This is the left side of an open cassette for 37 wafers on steel film frames. In mm: z from its standing face, x from the cassette's centre plane, y from mid-depth, front negative.

- Frames 1.2 thick slide in from the front, undersides at z 12.2 + n × 4.76, sides limited at x 106.9. Keep outside their 194 bore. They arrive up to 1.25 high or low and 1.5 sideways, and rest between y -108.5 and 103.5.
- Two plates 4.76 thick, middles at z 6.8 and 198.5, end at x 103.2. Their edges are tapped M2.5: upper at y ±26 and ±78, lower at 25.5, 55.5 and 104.
- It stands on a rail 10 wide, middle at x 103.25.
- An identical cassette stands on top (34 N per wall), clear of fittings up to z 208.2, and must not slip sideways.
- Slide-on end covers may follow.
- Washed in water and isopropanol; 1,500 a year.

Thirty-seven slots along 219 mm are too much milling for 1,500 walls a year, so the wall is an extruded 6063-T6 profile with finished ribs, then milled and anodised.

The 36 ribs are 5.4 mm high and taper from 1.7 mm to a round 1.3 mm tip; a trial must show that they fill the die. They leave slots of 3.06 mm. At the front, bevels open each slot to 4.46 mm, and the slot bottoms open by 0.9 mm for a frame that comes off to the side. Frames rest on the slot floors, 0.93 mm under mid-slot, so equal bevels of 0.7 mm would take a frame 2.56 mm high but only 0.7 mm low, 0.55 mm short of the need. The bevels on top of the ribs' ends therefore go 1.3 mm deep, likewise across the whole floor of the first slot, and those under the ribs only 0.1 mm. The ridge on the slanted rib tips, which a frame's round corners meet first, lies 0.6 mm below the middle of the rib, and its upper bevel reaches the top of the rib. The slots thus take a frame 1.3 mm low and 1.96 mm high.

The web is 4.2 mm; head and foot are 12.7 mm thick, to hold grooves 4.8 mm deep for the plates. Counterbores sink the screw heads.

The foot steps in 3 mm and the head carries a 2.4 mm outer lip, so a stacked cassette has 0.6 mm of side play. Its ledge at 209.2 mm clears the fittings by 1 mm. Two upright outer grooves can take covers. The head is cut down over the rear 26 mm.

The model, in CadQuery:

```python
"""Left wall."""

from math import radians, tan
import cadquery as cq

DEPTH, HEIGHT = 219, 212
FRONT, REAR = -DEPTH / 2, DEPTH / 2
WALL_T, WEB_T = 12.7, 4.2  # a wall at head and foot, and behind the slots
RIBS, PITCH, FIRST_RIB_Z = 36, 4.76, 16.1
RIB_H = 5.4
RIB_ROOT, TIP_R = 1.7, 0.65
RIB_SLOPE = (RIB_ROOT / 2 - TIP_R) / (RIB_H - TIP_R)
TIP_X, SLOT_W = WEB_T + RIB_H, PITCH - RIB_ROOT
RIB_Z = [FIRST_RIB_Z + i * PITCH for i in range(RIBS)]
SLOT_Z = [FIRST_RIB_Z + (i - 0.5) * PITCH for i in range(RIBS + 1)]
END_FLARE = 1.6  # the first and last slot open toward foot and head
SHELF_W = 3  # the first slot's floor slopes like a rib as far as the frame bears on it
LEAD_ANGLE, RIB_LEAD, SLOT_LEAD = 30, 2.8, 0.9  # for a frame that comes askew; the cutter rounds their corners
LEAD_SLOPE = tan(radians(LEAD_ANGLE))
MOUTH_ANGLE, RIDGE_ANGLE, LAND = 15, 30, 0.3  # bevels above and below each rib's end, for a high or low frame
UNDER_BEVEL = 0.1  # small, as frames rest on the slot floors and have room above
TOP_BEVEL = RIB_ROOT - LAND - UNDER_BEVEL
MOUTH_SLOPE, RIDGE_H = tan(radians(MOUTH_ANGLE)), TOP_BEVEL / tan(radians(RIDGE_ANGLE))
FOOT_STEP, FOOT_Z, FOOT_SLOPE_Z = 3, 3.8, 8.8
LIP_T, LEDGE_Z = 2.4, 209.2
SPARE_Z, SPARE_W, SPARE_DEPTH = 191.6, 2.8, 3.2  # spare groove under the top plate
HEAD_END = REAR - 26  # the head stops short of the rear
HEAD_END_R = 1.6  # inside corner
COVER_Y, COVER_W, COVER_DEPTH = 95, 3.2, 1.6  # upright grooves
PLATE_T, GROOVE_DEPTH = 4.76, 4.8  # 3/16 inch plate
GROOVE_PLAY = 0.3  # takes the plate as rolled and anodised
GROOVE_W, SEAT_X = PLATE_T + GROOVE_PLAY, WALL_T - GROOVE_DEPTH
TOP_Z, BOTTOM_Z = 198.5, 6.8  # middle planes
DECK_Z = TOP_Z + PLATE_T / 2
WALL_HOLE_D, CBORE_D = 2.9, 5
TOP_SCREWS, TOP_SCREW_STEP = 4, 52
TOP_SCREW_Y = [(i - (TOP_SCREWS - 1) / 2) * TOP_SCREW_STEP for i in range(TOP_SCREWS)]
BOTTOM_SCREW_Y = [25.5, 55.5, 104]
TOP_CBORE = 2.7
BOTTOM_CBORE = 5.2
WALL_SCREWS = [(y, TOP_Z, TOP_CBORE) for y in TOP_SCREW_Y] + [(y, BOTTOM_Z, BOTTOM_CBORE) for y in BOTTOM_SCREW_Y]


def wall_section():
    """The wall profile; its outer face is at x = 0."""
    low, high = SLOT_Z[0] - SLOT_W / 2, SLOT_Z[-1] + SLOT_W / 2
    section = (
        cq.Workplane("XZ")
        .moveTo(WALL_T, 0)
        .lineTo(WALL_T, low - END_FLARE)
        .lineTo(WEB_T + SHELF_W, low - SHELF_W * RIB_SLOPE)
        .lineTo(WEB_T, low)
    )
    for z in RIB_Z:
        section = (
            section.lineTo(WEB_T, z - RIB_ROOT / 2)
            .lineTo(TIP_X - TIP_R, z - TIP_R)
            .threePointArc((TIP_X, z), (TIP_X - TIP_R, z + TIP_R))
            .lineTo(WEB_T, z + RIB_ROOT / 2)
        )
    return (
        section.lineTo(WEB_T, high)
        .lineTo(WALL_T, high + END_FLARE)
        .lineTo(WALL_T, SPARE_Z - SPARE_W / 2)
        .lineTo(WALL_T - SPARE_DEPTH, SPARE_Z - SPARE_W / 2)
        .lineTo(WALL_T - SPARE_DEPTH, SPARE_Z + SPARE_W / 2)
        .lineTo(WALL_T, SPARE_Z + SPARE_W / 2)
        .lineTo(WALL_T, LEDGE_Z)
        .lineTo(LIP_T, LEDGE_Z)
        .lineTo(LIP_T, HEIGHT)
        .lineTo(0, HEIGHT)
        .lineTo(0, FOOT_SLOPE_Z)
        .lineTo(FOOT_STEP, FOOT_Z)
        .lineTo(FOOT_STEP, 0)
        .close()
    )


def stack(tool, heights):
    """Copies of a cutting tool, one at each height."""
    return cq.Compound.makeCompound([tool.translate(cq.Vector(0, 0, z)) for z in heights])


wall = wall_section().extrude(DEPTH / 2, both=True)

# grooves for the cross plates
wall = wall.cut(
    cq.Workplane("YZ", origin=(SEAT_X, 0, 0))
    .pushPoints([(0, TOP_Z), (0, BOTTOM_Z)])
    .rect(DEPTH, GROOVE_W)
    .extrude(GROOVE_DEPTH)
)

# head cut down to the top plate at the rear
wall = wall.cut(
    cq.Workplane("XY", origin=(0, REAR, HEIGHT))
    .box(WALL_T, 2 * (REAR - HEAD_END), 2 * (HEIGHT - DECK_Z), centered=(False, True, True))
    .edges("|X")
    .fillet(HEAD_END_R)
)

# cover grooves
wall = wall.cut(
    cq.Workplane("XY")
    .pushPoints([(0, -COVER_Y), (0, COVER_Y)])
    .rect(2 * COVER_DEPTH, COVER_W)
    .extrude(HEIGHT)
)

# lead-ins on the rib tips, bevelled on top to a low ridge; the ribs' taper leaves nothing to bevel below it
ridge = [(0, -RIB_ROOT / 2), (RIB_LEAD, -RIB_ROOT / 2), (RIB_LEAD, RIB_ROOT / 2)]
ridge += [(-RIDGE_H, RIB_ROOT / 2), (0, RIB_ROOT / 2 - TOP_BEVEL)]
rib_lead = cq.Solid.extrudeLinear(
    cq.Wire.makePolygon([cq.Vector(TIP_X - RIB_LEAD + x, FRONT, z) for x, z in ridge], close=True),
    [],
    cq.Vector(LEAD_SLOPE, 1, 0).normalized() * (2 * RIB_H),
)
wall = wall.cut(stack(rib_lead, RIB_Z))

# lead-ins in the slot bottoms
slot_lead = (
    cq.Workplane("XY", origin=(0, 0, -SLOT_W / 2))
    .polyline([(WEB_T - SLOT_LEAD, FRONT), (WEB_T, FRONT), (WEB_T, FRONT + SLOT_LEAD / LEAD_SLOPE)])
    .close()
    .extrude(SLOT_W)
)
wall = wall.cut(stack(slot_lead.val(), SLOT_Z))

# flared slot mouths
mouth = (
    cq.Workplane("YZ", origin=(WEB_T, 0, 0))
    .polyline([
        (FRONT, -SLOT_W / 2 - TOP_BEVEL),
        (FRONT + TOP_BEVEL / MOUTH_SLOPE, -SLOT_W / 2),
        (FRONT + UNDER_BEVEL / MOUTH_SLOPE, SLOT_W / 2),
        (FRONT, SLOT_W / 2 + UNDER_BEVEL),
    ])
    .close()
    .extrude(WALL_T - WEB_T)  # across the whole floor of the first slot
)
wall = wall.cut(stack(mouth.val(), SLOT_Z))

# screw holes
for y, z, cbore in WALL_SCREWS:
    wall = (
        wall.copyWorkplane(cq.Workplane("ZY"))
        .pushPoints([(z, y)])
        .cboreHole(WALL_HOLE_D, CBORE_D, cbore, SEAT_X)
    )

result = wall
```
